This terminal links the trip coil of a 20 A breaker pole to the copper bus. It sits in a moulded case, in a cupboard at up to 40 °C.

Measure inward from the axis of the clamp screw:
- The M5 screw squeezes the terminal onto a bus tongue 7 mm wide, with about 2.5 kN at 2.5 N m. The clamp's cage is 9.5 mm long and 11.2 mm wide inside.
- A case wall stands from 5.0 to 6.2 mm. Its slot is 8.2 mm wide and 1.4 mm high.
- Behind the wall the chamber is 15.4 mm wide, centred on the screw. An arc chute begins at 20.0 mm.
- The coil's 1.8 mm lead arrives at 16.8 mm, 4.75 mm to one side, nearly square to the terminal.

When the breaker is drawn off the bus, friction must not drag the terminal out through the slot. We need 60,000 a year.

Everything the terminal meets lies in one plane, so it is a flat blank, stamped from copper strip 1.2 mm thick. That fits the 1.4 mm slot.

The outer part is 8 mm wide, which passes the slot with 0.1 mm a side. Its section of 8 x 1.2 = 9.6 mm² carries 20 A at 2.1 A/mm². It ends level with the clamp's cage.

Inside the wall the plate widens to 15 mm. The two ears overlap the wall by 3.4 mm on each side of the slot, so a pull toward the bus ends on the case after 0.2 mm.

The lead passes through a 1.95 mm hole and is brazed there. The plate runs on until 1.4 mm of copper is left beyond the hole, and stops about 0.8 mm short of the arc chute. It is tinned for the clamped joint, but left bare at the braze.

The part in CadQuery (millimetres):

```python
"""Coil terminal 20A.

The clamp screw's axis stands at X = -33, Z = 0, and inward is +X. Y runs along the screw toward its head; the plate's underside is at Y = 18.
"""

import math
import cadquery as cq

PLAY = 0.1
PAN_T = 1.5
PAN_BACK = 6
PAN_FACE = PAN_BACK + PAN_T
RAIL_H = 7.5
RAIL_FACE = PAN_FACE + RAIL_H
BAR_T = 4
COMB_T = BAR_T / 2
FILM_T = 0.5
SHELL_H = 24
BUS_Z = PAN_FACE + FILM_T + SHELL_H
WALL = 1.2
COIL_X, COIL_Y, COIL_BORE = -8.4, 34.5, 7.7

wire, turns, pitch, lead_hole = 1.8, 6.5, 2.05, 1.95
radius = (COIL_BORE + wire) / 2
slope = pitch / (2 * math.pi * radius)

pole, clamp_x, clamp_z = 17.8, 33, 0
shift = 0
cage_l = 9.5
feed_t, plate_t, plate_w = COMB_T, 1.2, 8
lead_margin = 1.5

floor = pole / 2 - WALL
inside = 2 * floor - 4 * PLAY
plate_y = BUS_Z - RAIL_FACE + feed_t / 2
pocket = cage_l / 2 + 0.25
chamber = clamp_x - pocket - WALL


def lead_x(end, y):
    """Where the coil's rear (-1) or front (1) lead passes the height y."""
    return COIL_X + end * (turns * pitch / 2 + (COIL_Y - y) * slope)


def beside_clamp(side, width):
    """The Z of one edge of something that is centred on the clamps."""
    return clamp_z + side * width / 2


def terminal_plan(end, inner, gap=2 * PLAY):
    """The plate in a clamp, with ears inside the chamber that reach from a gap at its wall to X = inner."""
    outer = end * (clamp_x + cage_l / 2)
    ear = end * (chamber - gap)
    low, high = beside_clamp(-1, plate_w), beside_clamp(1, plate_w)
    return [(outer, low), (ear, low), (ear, -inside / 2), (inner, -inside / 2),
            (inner, inside / 2), (ear, inside / 2), (ear, high), (outer, high)]


lead = shift + lead_x(-1, plate_y + plate_t / 2)
result = (
    cq.Workplane("XZ", origin=(0, plate_y, 0))
    .polyline(terminal_plan(-1, lead + wire / 2 + lead_margin))
    .close()
    .moveTo(lead, -radius)
    .circle(lead_hole / 2)
    .extrude(-plate_t)
)
```
